- Holds the left edge of a tilted solar panel in front of a steel box. Datum: x from the box's middle plane, y forward from its front wall, z from the road.
- Box: two M6 threads in the front wall at x 237, z 80 and 260. The wall ends at z 298.5.
- Panel: an M6 bolt along x at y 20, z 359; the spacer on it ends at x 273.
- Lower rail: its outer face is also at x 273, with an M6 bolt along x at y 20, z 57.3.
- The panel is 540 wide. Its upper rear corner reaches 2 behind the wall's plane at z 369.
- Load: half of a 2.5 kg panel and of 70 N of wind.
- Outdoors, within reach of passers-by; 600 a year.

Bolts in two directions call for an angle. I cut it from 1.5 mm DC01, brush the edges while it is flat, fold it once and powder-coat it.

The back flange lies on the wall and reaches in to x 226.5, which leaves 10.5 beside the bolts at 237. The side flange has its inner face at x 273, flush against spacer and rail, and stands 33 forward. The piece is about 334 tall, 16 past the outer bolts at both ends.

Above z 298.5 the back flange would hit the panel's corner, so it is cut away there. A strip 28.5 wide goes on up to the top bolt. With 35 N of wind that strip sees 35 × 0.06 = 2.1 N m, about 10 MPa on edge.

The two front corners are rounded R6, as people brush past them.

The part in build123d (millimetres):

```python
"""Left upright. x and z are as in the brief, but the wall's front face is at y = -275 and forward is -Y."""

import math
from build123d import *

DECK = 550
DECK_Z = 300
DECK_T = 1.5
EDGE_BREAK, SMALL_HOLE = 0.3, 100  # the outline's cut edges are brushed off on both faces; holes under this girth stay square
BOX_H = DECK_Z - DECK_T
BOX_FRONT = -DECK / 2
M6_HOLE = 6.6
RIVET_HEAD = {4: 1, 6: 1.5}
PANEL_W = 540
PANEL_L = 450
PANEL_TILT = 48
PANEL_BOLT_IN = 22
PANEL_TOP_BOLT = (-295, 359)
PANEL_SPAN = PANEL_L - 2 * PANEL_BOLT_IN
RAIL_Z = PANEL_TOP_BOLT[1] - PANEL_SPAN * math.sin(math.radians(PANEL_TILT))
RAIL_IN = PANEL_W / 2 + RIVET_HEAD[6]
BRACKET_T = 1.5
BRACKET_R = 6
UPRIGHT_SIDE, UPRIGHT_BACK, UPRIGHT_END = 33, 48, 16
UPRIGHT_BOLT_X, UPRIGHT_BOLT_Z = 237, (80, 260)
Z = Vector(0, 0, 1)


def folded(path, t, r):
    """The section of a bent sheet: path runs along one face, the metal lies to its left, r is the inside radius."""
    points = [Vector(*p) for p in path]
    ways = [(b - a).normalized() for a, b in zip(points, points[1:])]
    lefts = [Z.cross(w) for w in ways]
    other = [p + (a + b) * (t / (1 + a.dot(b))) for p, a, b in zip(points, lefts[:1] + lefts, lefts + lefts[-1:])]
    with BuildSketch(mode=Mode.PRIVATE) as section:
        Polygon(*points[::1], *other[::-1], align=None)
        for k, (a, b) in enumerate(zip(ways, ways[1:]), 1):
            outside, inside = (points[k], other[k]) if a.cross(b).Z > 0 else (other[k], points[k])
            for corner, radius in ((outside, r + t), (inside, r)):
                fillet(section.vertices().sort_by_distance(corner)[0], radius)
    return section.sketch


def across(plane, spots, d, reach=700):
    """Round bars through the spots of a plane, for holes."""
    with BuildPart(mode=Mode.PRIVATE) as bars:
        with BuildSketch(plane):
            with Locations(*spots):
                Circle(d / 2)
        extrude(amount=reach, both=True)
    return bars.part


UPRIGHT_BOLTS = [(i * UPRIGHT_BOLT_X, z) for i in (1, -1) for z in UPRIGHT_BOLT_Z]


def upright(hand):
    """A bent angle: its back is bolted to the box's front, its side carries the panel's top and the rail."""
    side, (y, top) = RAIL_IN + 2 * BRACKET_T, PANEL_TOP_BOLT
    with BuildPart() as angle:
        with BuildSketch(Plane.XY.offset(RAIL_Z - UPRIGHT_END)):
            add(folded([(side, BOX_FRONT - UPRIGHT_SIDE), (side, BOX_FRONT), (side - UPRIGHT_BACK, BOX_FRONT)], BRACKET_T, BRACKET_T))
        extrude(amount=top - RAIL_Z + 2 * UPRIGHT_END)
        fillet(angle.edges().filter_by(Axis.X).group_by(Axis.Y)[0], BRACKET_R)
        with Locations((0, BOX_FRONT - 3 * BRACKET_T, BOX_H)):  # above the deck the panel's corner passes here
            Box(DECK + 10, 10, 200, align=(Align.CENTER, Align.MIN, Align.MIN), mode=Mode.SUBTRACT)
        add(across(Plane.YZ, [(y, top), (y, RAIL_Z)], M6_HOLE), mode=Mode.SUBTRACT)
        add(across(Plane.XZ, UPRIGHT_BOLTS[:2], M6_HOLE), mode=Mode.SUBTRACT)
        if hand < 0:
            mirror(about=Plane.YZ, mode=Mode.REPLACE)
    return angle.part


edge = EDGE_BREAK
sheet = upright(1)
t = BRACKET_T
edge = edge

with BuildPart(mode=Mode.PRIVATE) as piece:
    add(sheet)
    if edge:
        cuts = piece.faces().filter_by(lambda face: 2 * face.area < t * sum(e.length for e in face.edges()))
        rims = [wire for face in piece.faces() - cuts for wire in face.wires() if wire.length > SMALL_HOLE]
        chamfer([e for rim in rims for e in rim.edges() if e in cuts.edges()], edge)

result = piece.part
```
